On a fixture that turns upside down, this clamp holds a round steel chord in its seat and must still hold it if the hand lever on its M8 stud (pitch 1.25 mm, the lever's seat bearing 12 mm across) comes two turns loose; at three turns it should let the work out without being taken off. The stud stands in a 15 mm wide ledge level with the chord's crown, which runs 49 mm behind the stud and has a 6 mm pin standing 10 mm up at 35 mm; the chord lies in front, 28 mm thick at 35.0 mm from the stud or 34 mm thick at 33.8 mm, and enters from the far side. Each clamp may have to hold 0.6 kN amid spatter, and 480 are needed a year.

Friction alone won't do once the lever is slack, so the nose hooks round the chord. The hook is 6 mm deep with a 45° flank that starts 41 mm from the stud, where it just clears both chord sizes. The strap rocks on the ledge's end, about 48 mm behind the stud, and the lever's seat stops it 6 mm in front of the stud, so the hook lifts 1.8 times as far as the lever. Two turns lift it 4.4 mm and leave 1.6 mm of hook round the chord. Three lift it 6.4 mm, which clears the crown by 0.4 mm and lets the work out. For that the strap must tilt 3.7° before its two holes jam on stud and pin, so the hole over the pin is 8 mm wide. With a 7 mm hole it would jam at 2.7° and lift the hook only 5.7 mm, and a 7 mm deep hook would then still catch the chord by 1.3 mm.

A ramp outside the hook lets an incoming chord lift the nose. The underside is relieved by 4 mm, so the strap bears only on chord and heel. The stud's hole is 9.5 mm to allow rocking, and a blind 8 mm hole over the pin stops the strap from swinging.

The profile is cut from 20 mm S235 and drilled in a jig. At the stud's hole, 0.6 kN straight up under the nose gives 25 MPa. Pulling outward on the 6 mm hook with the lever two turns slack, it wedges the nose up with about 1.4 kN and gives just under 100 MPa, where 20 mm S235 yields at 225 MPa.

CAD program (CadQuery, mm):

```python
"""Strap. Its nose, toward -x, bears on a chord and hooks round it, and its heel bears on the ledge. The hook shuts the seat even with the lever two turns slack;
at three turns the strap rocks open on its heel, and stays on its stud and pin."""

import cadquery as cq

OUT_DOWEL = (6, 20)
DOWEL_ROOM = 2
STRAP, STRAP_ARM, STRAP_HOLE = (52, 26, 20), 35, 9.5  # clamp strap: heel, height and width; from its stud to the pin in its heel; room to rock on the stud
STRAP_HOOK, STRAP_NOSE = (41, 6), 62  # from the stud to the hook's 45 degree flank, the hook's depth, and to the end of the ramp before it

(heel, high, wide), (hook, deep) = STRAP, STRAP_HOOK
strap = (
    cq.Workplane("XY")
    .polyline([(-STRAP_NOSE, 2), (-hook - deep - 4, -deep), (-hook - deep, -deep), (-hook, 0), (-25, 0), (-21, 4), (18, 4), (22, 0),
               (heel, 0), (heel, high - 8), (20, high), (-20, high), (-STRAP_NOSE, 12)])
    .close()
    .extrude(wide)
    .edges("|Z")
    .fillet(2)
)
stud_hole = cq.Workplane("XZ", origin=(0, 0, wide / 2)).circle(STRAP_HOLE / 2).extrude(-high)
pin_hole = (
    cq.Workplane("XZ", origin=(STRAP_ARM, 0, wide / 2))
    .circle((OUT_DOWEL[0] + 2) / 2)
    .extrude(-(OUT_DOWEL[1] / 2 + DOWEL_ROOM))  # room to rock on the pin
)

result = strap.cut(stud_hole).cut(pin_hole)
```
